- Covers the motor controller and hydraulic pack on a robot's turret against rain and knocks. It must come off for service without disturbing cables or hoses.
- Datum: centre of the case on the turret plate's top face; x forward.
- Two upright end plates, 8 mm thick, outer faces at y ±120, reaching x ±88 and 157.5 mm high, with their top corners rounded to 4 mm. Their front and rear edges have M4 threads at y ±116, 30 and 125 mm up.
- The hydraulic pack inside reaches 152 mm up.
- With the arm down, a hydraulic cylinder passes 163 mm above the plate at the case's front edge and rises towards the rear.
- All cables and hoses enter through a rubber block in the middle of the front: 160 mm wide, 50 mm high, standing on the plate. A groove 2 mm wide round its sides and top takes the cover's sheet; within the groove the block is 152 mm wide and 46 mm high, with 8 mm corners.
- 40 a year.

The end plates already close two sides, so one folded sheet can make the top, front and back. Aluminium 5052-H32, 2 mm thick, bends without cracking at a 3 mm inside radius and stands the weather under paint.

Height is the tight spot: 152 mm of pack inside and a cylinder passing at 163 mm. The sheet's underside lies at 158 mm and its top at 160, which leaves 6 mm below and 3 mm above. Over each end plate this leaves a gap of 0.5 mm, flush with the side, where rain from the top would creep in. A strip of 1 mm closed-cell foam, 8 mm wide, closes it. It is glued under the sheet along each side edge and on round both bends, the end plate squeezes it to half, and it comes off with the cover. In the bends the gap widens to 1.1 mm, so a second piece of foam, 3 mm long, is glued into each bend first, between sheet and strip.

The two legs go over the end plates' 176 mm and stop 1 mm above the turret plate, so the cover never stands on its edges. Exactly 176 mm between them would leave no room for paint or bending error, so they are 177 mm apart inside. The screws then draw them in, 0.5 mm each, and the rubber block gives that much until they do. The front leg has an opening 152 mm wide and 45 mm high, open at the bottom. The cover therefore lifts off over the rubber block, and cables and hoses stay where they are. It can't do so with the arm down: the legs must rise about 157 mm to clear the end plates, and the cylinder leaves 3 mm. The arm has to be raised forward first, and propped, because the hydraulics under this cover are what holds it up.

Eight 4.5 mm holes in the legs meet the M4 threads. All the screws go in from front and rear, where a driver reaches them.

CAD program (FreeCAD, mm):

```python
"""Control case cover; x forward, z = 0 on the underside of the top sheet, 158 mm above the turret plate."""

import FreeCAD as App
import Part
from FreeCAD import Vector
from math import sqrt

SIDES = (-1, 1)  # rear, front
CLEAR = {3: 3.4, 4: 4.5, 5: 5.5, 6: 6.6, 8: 9, 10: 11}

CASE_L = 176
CASE_PLAY = 1  # between legs and end plates, for paint and bending error; the screws draw the legs in
CASE_Y = 120
CASE_H = 158
CASE_END_T = 8
CASE_BOLT_H = (30, 125)
ENTRY_W = 76

t = 2
r_in = 1.5 * t  # The inside radius is 1.5 t.
r_out = r_in + t


def line(x0, z0, x1, z1):
    return Part.makeLine(Vector(x0, -CASE_Y, z0), Vector(x1, -CASE_Y, z1))


def bend(side, r):
    """A quarter arc between the leg on that side and the top sheet."""
    d = r / sqrt(2)
    return Part.Arc(
        Vector(side * (x + r), -CASE_Y, -r_in),
        Vector(side * (x + d), -CASE_Y, d - r_in),
        Vector(side * x, -CASE_Y, r - r_in),
    ).toShape()


def flange(side):
    """The edges of a bend and its leg, from the top of the sheet round to its underside."""
    return [
        bend(side, r_out),
        line(side * (x + r_out), -r_in, side * (x + r_out), foot),
        line(side * (x + r_out), foot, side * (x + r_in), foot),
        line(side * (x + r_in), foot, side * (x + r_in), -r_in),
        bend(side, r_in),
    ]


x, leg = (CASE_L + CASE_PLAY) / 2 - 3, CASE_H - 4
foot = -r_in - leg

# a foam strip, 8 x 1 and doubled in the bends, is glued under each side edge; it isn't modelled
rear, front = [flange(s) for s in SIDES]
edges = [line(-x, t, x, t)] + front + [line(x, 0, -x, 0)] + rear[::-1]
profile = Part.Face(Part.Wire(edges))
cover = profile.extrude(Vector(0, 2 * CASE_Y, 0))

# cable way
entry = Part.makeBox(10, 2 * ENTRY_W, 55, Vector(x, -ENTRY_W, foot - 10))
entry = entry.makeFillet(8, [e for e in entry.Edges if abs(e.Length - 10) < 1e-6])

# each drill goes through both legs
bolt_y = CASE_Y - CASE_END_T / 2
drills = [
    Part.makeCylinder(CLEAR[4] / 2, 200, Vector(-100, y, h - CASE_H), Vector(1, 0, 0))
    for y in (-bolt_y, bolt_y)
    for h in CASE_BOLT_H
]

result = cover.cut([entry] + drills)
Part.show(result)
```
